Two side cheeks carry a fast ball-gripping roller and tilt together about a hinge. Something must tie them into one frame, carry the roller's motor and rest on a height screw.

Datum: hinge axis and middle plane; x is positive to the right, seen from the front.
- Cheeks: inner faces 74 mm apart, with M2.5 screw holes 8 and 15 mm ahead, 0.5 mm above the axis.
- Two motor holders stand 3.5 mm above the axis at x = -25 and 7 mm, with M2 threads 9.2 and 14.7 mm ahead.
- Fixed vertical M3 screw at x = 15 mm, 9 mm ahead. A nut supports the frame from below. A spring of 5.4 mm outside diameter and a 9 mm foam ring press from above.
- Tilt: 6° down, 8° up.
- Room: the roller's surface is 23 mm ahead. A bracket below reaches to 5.5 mm under the axis. The two fixed towers that hold the hinge pins, 29 to 36.8 mm either side of the middle, reach 3.8 mm ahead of the axis.
- Load: a ball caught off-centre pushes one cheek back with 180 N into its hinge; the cheeks must stay parallel.
- 6 a year.

The bar sets both the roller's bearing spacing and the motor's place, so it is one milled piece of 6061: 74 x 14 x 6 mm, anodised red.

Its end faces are the stops for the cheeks. Two M2.5 threads in each, 7 mm apart and 6.8 mm deep, pull a cheek flat and keep it from twisting when the ball hits one side.

The motor holders are screwed from below through four M2 countersinks. Flush heads keep the underside free, since the bracket below comes within 3 mm of the bar and the frame tilts toward it.

The height screw passes through a 4.2 mm hole. Of the 0.6 mm round the M3 thread, about 0.3 mm is left at 8° of tilt. A well 5.8 mm wide and 2 mm deep centres the spring, while the foam ring rests on the face around it.

With its front edge 18.5 mm ahead of the hinge, the bar stays 4.5 mm behind the roller. Its rear edge, 4.5 mm ahead of the hinge, clears the hinge towers by 0.7 mm, of which 0.4 mm is left at 6° down.

The part in FreeCAD (millimetres):

```python
"""Crossbar. Origin in the middle of the lower front edge."""

import FreeCAD as App
import Part
from FreeCAD import Vector

PITCH = {2: 0.4, 2.5: 0.45, 3: 0.5, 6: 1}
CLEARANCE = {2: 2.2, 2.5: 2.7, 3: 3.4}
SUNK_HEAD = 2.24  # ISO 10642: head across, in diameters
CHEEK_X = 37
CROSSBAR_Y = -60
CROSSBAR_W = 14
CROSSBAR_T = 6
CROSSBAR_SCREWS, CROSSBAR_THREAD = (-56.5, -49.5), 6.8
MOTOR_PLATE_X = -27
MOTOR_PLATE_T = 4
MOTOR_RING_X = 4.5
MOTOR_RING_T = 5
HOLDER_SCREWS = (-56.2, -50.7)
HEIGHT_SCREW = (15, -50.5)
HEIGHT_HOLE = 4.2
HEIGHT_WELL = (5.8, 2)


def bore(shape, point, way, d, depth, lead_in=0):
    """The shape with a hole that starts at point and runs this way."""
    shape = shape.cut(Part.makeCylinder(d / 2, depth, point, way))
    if lead_in:
        shape = shape.cut(Part.makeCone(d / 2 + lead_in, d / 2, lead_in, point, way))
    return shape


def tap_drill_depth(d, depth):
    return depth + 2 * PITCH[d]


def blind_thread(shape, point, way, d, depth):
    shape = bore(shape, point, way, d, depth)
    return bore(shape, point, way, d - PITCH[d], tap_drill_depth(d, depth))


def countersink(shape, point, way, d, depth):
    return bore(shape, point, way, CLEARANCE[d], depth, (SUNK_HEAD * d - CLEARANCE[d]) / 2)


HOLDER_XS = (MOTOR_PLATE_X + MOTOR_PLATE_T / 2, MOTOR_RING_X + MOTOR_RING_T / 2)

bar = Part.makeBox(2 * CHEEK_X, CROSSBAR_W, CROSSBAR_T, Vector(-CHEEK_X, 0, 0))

for side in (1, -1):
    for y in CROSSBAR_SCREWS:
        point = Vector(side * CHEEK_X, y - CROSSBAR_Y, CROSSBAR_T / 2)
        bar = blind_thread(bar, point, Vector(-side, 0, 0), 2.5, CROSSBAR_THREAD)

for x in HOLDER_XS:
    for y in HOLDER_SCREWS:
        bar = countersink(bar, Vector(x, y - CROSSBAR_Y, 0), Vector(0, 0, 1), 2, CROSSBAR_T)

point = Vector(HEIGHT_SCREW[0], HEIGHT_SCREW[1] - CROSSBAR_Y, CROSSBAR_T)
bar = bore(bar, point, Vector(0, 0, -1), HEIGHT_HOLE, CROSSBAR_T)
bar = bore(bar, point, Vector(0, 0, -1), *HEIGHT_WELL)

result = bar.removeSplitter()
Part.show(result)
```
